A tracked robot's sprocket shaft turns in a swinging arm. This part holds the shaft's inner bearing in the arm's plate and closes that end against mud and water.

Datum: the plate's outer face, z = 0, positive away from the shaft.

- Plate: 6 mm thick, 64 mm hole, with 24 M5 threads evenly spaced on a 74 mm circle about the hole
- Bearing: 25 x 47 x 12 mm, from z = -12 to 0; inner ring 32 mm across
- The shaft ends at z = 0 and must turn freely
- The bearing's axis must move 4 mm in total along the chain's line, in steps below 0.6 mm, to set the chain
- Radial load: up to 3 kN
- 300 a year

Chain adjustment decides the shape. The bearing's seat lies 2 mm off the centre of a 63.95 mm spigot, so half a turn in the plate moves the axis 4 mm. Four screws lock it at any of the 24 threads. One 15° step moves the axis at most 2 × 2 × sin 7.5° = 0.52 mm.

I turn it from 6061-T6, bore the seat off centre on the mill and anodise it. The 3 kN load presses on the seat with 3,000 / (47 × 12) = 5.3 MPa, which aluminium bears easily. The thinnest wall beside the seat is still 6.5 mm.

An 84 mm flange, 5 mm thick, carries the screws. Behind the bearing, a relief 43 mm wide and 2 mm deep clears the inner ring and shaft, while its rim stops the outer ring. The remaining 3 mm floor has no opening, so this end needs no shaft seal.

The model, in CadQuery:

```python
"""Bearing cap."""

import cadquery as cq

SLIP = 0.05
SEAT_PRESS = 0.015
DRIVE_BEARING_D = 47
DRIVE_BEARING_W = 12
HOUSING_D, HOUSING_FLANGE_D, HOUSING_FLANGE_T, HOUSING_PCD, HOUSING_LIP_D, CAP_RELIEF = 64, 84, 5, 74, 43, 2
ECCENTRIC = 2
CLEAR = {3: 3.4, 4: 4.5, 5: 5.5, 6: 6.6, 8: 9, 10: 11}
LEAD_IN = 0.5


def housing_blank(width):
    """The outside of a housing for a bearing of that width; the swing plate's outer face is z = 0."""
    body = cq.Workplane("XY").circle((HOUSING_D - SLIP) / 2).extrude(-width)
    flange = (
        cq.Workplane("XY")
        .circle(HOUSING_FLANGE_D / 2)
        .extrude(HOUSING_FLANGE_T)
        .faces(">Z")
        .edges()
        .chamfer(1)
    )
    return body.union(flange)


def housing_bore(d, width, top):
    """A bearing's seat and the narrower bore above it, about their own axis."""
    seat = d - SEAT_PRESS
    return (
        cq.Workplane("XY", origin=(0, 0, -width))
        .circle(seat / 2)
        .extrude(width)
        .union(cq.Workplane("XY", origin=(0, 0, -width)).circle(HOUSING_LIP_D / 2).extrude(width + top))
    )


def sprocket_housing(blank, bore):
    """An eccentric in a swing plate: its bearing lies off centre, toward +x."""
    return (
        blank.cut(bore.translate((ECCENTRIC, 0, 0)))
        # lead-ins on the rim and on the mouth of the seat
        .faces("<Z")
        .edges()
        .chamfer(LEAD_IN)
        .faces(">Z")
        .workplane(origin=(0, 0, 0))
        .polarArray(HOUSING_PCD / 2, 45, 360, 4)
        .hole(CLEAR[5])
    )


def inner_housing():
    return housing_blank(DRIVE_BEARING_W), housing_bore(DRIVE_BEARING_D, DRIVE_BEARING_W, CAP_RELIEF)


result = sprocket_housing(*inner_housing())
```
